The last gear of a robot's shoulder drive turns the whole arm.

- It meshes with a steel pinion of 24 teeth, module 2, 20°, at a centre distance of 69 mm.
- Datum: the inner ring of the shaft's bearing, 28.8 mm across outside. The pinion's teeth run from 2 to 14 mm beyond it.
- The shaft is 25 mm across, with a 10 mm bore. It ends 1.7 mm beyond the datum, with four M4 threads and two 3 mm pins on an 18 mm circle. The pins stand out 5 mm, opposite each other, each midway between two threads.
- This gear must also clamp the bearing's ring.
- Peak torque is 34 N m, both ways; in steady work it is a fifth of that.
- Slow, part-turn motion in dry air. Low mass counts, as it sits far forward.

A centre distance of 69 mm with 24 teeth leaves 45 for this gear. At 34 N m its teeth carry 34 / 0.045 = 756 N. With a 10 mm face and a form factor of 0.4, the root sees 756 / (10 × 2 × 0.4) = 95 MPa. 7075-T6 bears that easily at a third of steel's weight; hard anodising protects the flanks.

The blank is turned, drilled and hobbed. A collar, 2 mm high and 28.5 mm across, fits over the shaft's end and presses on the bearing's ring. The shaft stops 0.3 mm short of the gear's web, so the four screws really clamp the ring.

The two pins key the gear to the shaft. Without any help from friction each takes 34 / 0.018 = 1.9 kN. That presses on 4.7 mm of the gear's hole with about 135 MPa, but shears the pin with 270 MPa, which is much for plain steel. So friction under the four screws has to take a share at the peak. The pins' holes are reamed together with the gear's own shaft, so both pins bear.

Six 18 mm holes lighten the web, and leave 5.5 mm of rim under the teeth.

The model, in CadQuery:

```python
"""Shoulder gear."""

import math
import cadquery as cq

CLEAR = {2: 2.4, 2.5: 2.9, 3: 3.4, 4: 4.5, 5: 5.5, 6: 6.6, 8: 8.5}  # clearance drills
LEAD_IN = 0.5  # chamfer on turned corners
PILOT_PLAY = 0.04  # the collar's bore is so much wider than the shaft
SHOULDER_BEARING_BORE = 25  # 6805
DOWEL_D = 3
DOWEL_SLIP_D = DOWEL_D + 0.02
MODULE, PRESSURE_ANGLE, BACKLASH, FACE = 2, 20, 0.12, 10
SHOULDER_TEETH = 45
SHOULDER_WINDOWS, SHOULDER_WINDOW_D, SHOULDER_WINDOW_CIRCLE = 6, 18, 56
SHAFT_BORE, SHAFT_COLLAR_D, SHAFT_NOSE, SHAFT_CIRCLE = 10, 28.5, 2, 18


def polar(radius, angle):
    return radius * math.cos(math.radians(angle)), radius * math.sin(math.radians(angle))


def circle_of(d, count=4, start=45):
    return [polar(d / 2, start + 360 * k / count) for k in range(count)]


def drill(points, d):
    """Cutters for holes through the whole gear."""
    return cq.Workplane("XY").pushPoints(points).circle(d / 2).extrude(SHAFT_NOSE + FACE)


def turned(outside, inside):
    """The half section (radius, z) of a turned piece, from its steps (diameter, from z, to z). Every outer corner has a lead-in."""
    points = [(d / 2, z) for d, z0, z1 in outside for z in (z0, z1)] + [(d / 2, z) for d, z0, z1 in inside[::-1] for z in (z1, z0)]
    section = []
    for a, b, c in zip(points[-1:] + points, points, points[1:] + points[:1]):
        corner = cq.Vector(*b)
        back, on = cq.Vector(*a) - corner, cq.Vector(*c) - corner
        size = min(LEAD_IN, 0.2 * back.Length, 0.2 * on.Length)
        convex = on.cross(back).z > 0
        section += [(corner + way.normalized() * max(size, 0.3)).toTuple()[:2] for way in (back, on)] if convex else [b]
    return [(round(r, 3), round(z, 3)) for r, z in section]


def spin(section):
    return cq.Workplane("XZ").polyline(section).close().revolve(360, (0, 0, 0), (0, 1, 0))


def tip_d(teeth):
    return MODULE * (teeth + 2)


def tooth_gaps(teeth, z0, z1):
    """Gaps between involute teeth with the hob's root curve; a tooth stands on +x."""
    alpha, r, depth = math.radians(PRESSURE_ANGLE), MODULE * teeth / 2, 1.25 * MODULE
    half = (math.pi * MODULE / 2 + BACKLASH) / 2  # of a gap, on the pitch circle

    def rolled(u, v, slide):
        """Where the hob's point u to the side and v deep cuts, in a gap on +x."""
        turn = (u - slide) / r
        return (r - v) * math.cos(turn) - slide * math.sin(turn), (r - v) * math.sin(turn) + slide * math.cos(turn)

    tip = half - depth * math.tan(alpha)
    root = [rolled(tip, depth, lean * depth) for lean in (0, 0.7, 1.4)]
    flank = []
    for k in range(7):
        v = 0.9 * MODULE - k * 0.33 * MODULE
        flank.append(rolled(half - v * math.tan(alpha), v, v / math.tan(alpha)))
    flank = [p for p in flank if math.hypot(*p) > math.hypot(*root[-1]) + 0.3]
    curve = root + flank
    mirrored = [(x, -y) for x, y in curve]
    x, y = curve[-1]
    gap = (
        cq.Workplane("XY", origin=(0, 0, z0))
        .spline(curve)
        .lineTo(x + 1, y)
        .lineTo(x + 1, -y)
        .lineTo(x, -y)
        .spline(mirrored[::-1])
        .close()
        .extrude(z1 - z0)
        .val()
    )
    return cq.Workplane("XY").polarArray(0, 180 / teeth, 360, teeth).eachpoint(lambda loc: gap.moved(loc))


SHOULDER_GEAR_SECTION = turned([(SHAFT_COLLAR_D, 0, SHAFT_NOSE), (tip_d(SHOULDER_TEETH), SHAFT_NOSE, SHAFT_NOSE + FACE)],
                               [(SHOULDER_BEARING_BORE + PILOT_PLAY, 0, SHAFT_NOSE), (SHAFT_BORE, SHAFT_NOSE, SHAFT_NOSE + FACE)])
DOWELS = circle_of(SHAFT_CIRCLE, 2, 0)

result = (
    spin(SHOULDER_GEAR_SECTION)
    .cut(tooth_gaps(SHOULDER_TEETH, SHAFT_NOSE, SHAFT_NOSE + FACE))
    .cut(drill(circle_of(SHAFT_CIRCLE), CLEAR[4]))
    .cut(drill(DOWELS, DOWEL_SLIP_D))
    .cut(drill(circle_of(SHOULDER_WINDOW_CIRCLE, SHOULDER_WINDOWS, 0), SHOULDER_WINDOW_D))
)
```
